The kicking drive of a toy robot needs a gear, 100,000 a year, that takes its motion from a worm at 24 to 1 and passes it to a cam gear at 5.6 to 1. It runs free on a 2 mm steel pin between two thrust faces; with places along the pin counted from the worm's axis, these lie at -2.05 and 7.35 mm. The worm (acetal, one start, module 0.5, pitch diameter 5 mm) crosses at 8.5 mm from the pin, and the cam gear (acetal, 56 teeth, module 0.5) lies 16.6 mm away, from 1.35 to 4.15 mm, followed by a cam of 14.3 mm radius on the same axis up to 6.9 mm; the gear turns at about 450 rpm, carries 29 mN m if the cam jams, and gets little care once the toy is closed.

A single-start worm and 24 to 1 give 24 teeth; 5.6 to 1 onto 56 teeth gives a pinion of 10. Both are moulded in one piece of acetal, which slides well on the steel pin. On the worm and the cam gear it meets acetal again, a pair that wears and squeaks when dry, and the worm turns at 450 × 24 = 10,800 rpm, so its thread slides at 2.8 m/s. Both meshes must therefore be greased for life, with a grease that suits acetal, before the toy is closed.

The wheel's teeth are straight, so the mould simply opens along the axis. The worm's thread leans 5.7°, but over a face only 1.9 mm wide that is 0.19 mm. The contact is small, and so is the load: 29 / 6 = 4.8 N.

The pinion must end before the cam, whose edge comes within 2.3 mm of this axis. It stops 0.65 mm short of it, and only a hub 3.85 mm thick runs on, with about 0.35 mm of air. That leaves 2.15 mm of mesh. A jam puts 29 / 2.5 = 11.6 N on the pinion, or about 54 MPa with a form factor of 0.2: close to acetal's limit, so a jam has to be tested. The hub ends leave 0.1 mm at each thrust face.

The part in CadQuery (millimetres):

```python
"""Worm wheel."""

import math
import cadquery as cq

RIB_DRAFT = 0.6
PIN_RUN = 2.1


def polar(radius, angle):
    return radius * math.cos(math.radians(angle)), radius * math.sin(math.radians(angle))


MODULE, BACKLASH = 0.5, 0.06  # each tooth is thinned by BACKLASH
PINION_TEETH, PINION_SHIFT, PINION_TIP = 10, 0.15, 3.12
WORM_WHEEL_TEETH = 24
CAM_X = -0.7
CAM_WEB = 2.8
CAM_PLAY = 0.65
HUB_ENDS = (-4, 5.2)
WORM_X = -2.05
WORM_WHEEL_FACE = 0.7


def slope(height, angle):
    return abs(height) * math.tan(math.radians(angle))


def boss(d, start, end, draft=RIB_DRAFT):
    """A round boss, d across at start, that narrows toward its end."""
    profile = [(0, start), (d / 2, start), (d / 2 - slope(end - start, draft), end), (0, end)]
    return cq.Workplane("XZ").polyline(profile).close().revolve(360, (0, 0), (0, 1))


def teeth(count, start, end):
    """A spur gear of the module with a tooth on +x; the pinions are shifted."""
    shift = PINION_SHIFT if count == PINION_TEETH else 0
    pitch, pressure = MODULE * count / 2, math.radians(20)
    base, root, tip = pitch * math.cos(pressure), pitch - 1.25 * MODULE + shift, PINION_TIP if shift else pitch + MODULE
    thick = math.pi * MODULE / 2 + 2 * shift * math.tan(pressure) - BACKLASH

    def involute(angle):
        return math.tan(angle) - angle

    def half(r):
        return math.degrees(thick / (2 * pitch) + involute(pressure) - involute(math.acos(min(base / r, 1))))

    def at(r, way, k):
        return polar(r, 360 * k / count + way * half(r))

    low = max(base, root)
    middle = (low + tip) / 2
    profile = cq.Workplane("XY", origin=(0, 0, start)).moveTo(*at(low, -1, 0))
    for k in range(count):
        profile = (
            profile.threePointArc(at(middle, -1, k), at(tip, -1, k))
            .lineTo(*at(tip, 1, k))
            .threePointArc(at(middle, 1, k), at(low, 1, k))
            .lineTo(*at(root, 1, k))
            .lineTo(*at(root, -1, k + 1))
        )
        if k < count - 1:
            profile = profile.lineTo(*at(low, -1, k + 1))
    return profile.close().extrude(end - start)


first, last = (end - WORM_X for end in HUB_ENDS)
result = (
    teeth(WORM_WHEEL_TEETH, -1.2, WORM_WHEEL_FACE)
    .union(teeth(PINION_TEETH, WORM_WHEEL_FACE, CAM_X + CAM_WEB - CAM_PLAY - WORM_X))
    .union(boss(4.2, -1, first))
    .union(boss(3.85, 3, last))
    .faces(">Z")
    .workplane(origin=(0, 0, 0))
    .hole(PIN_RUN)
)
```
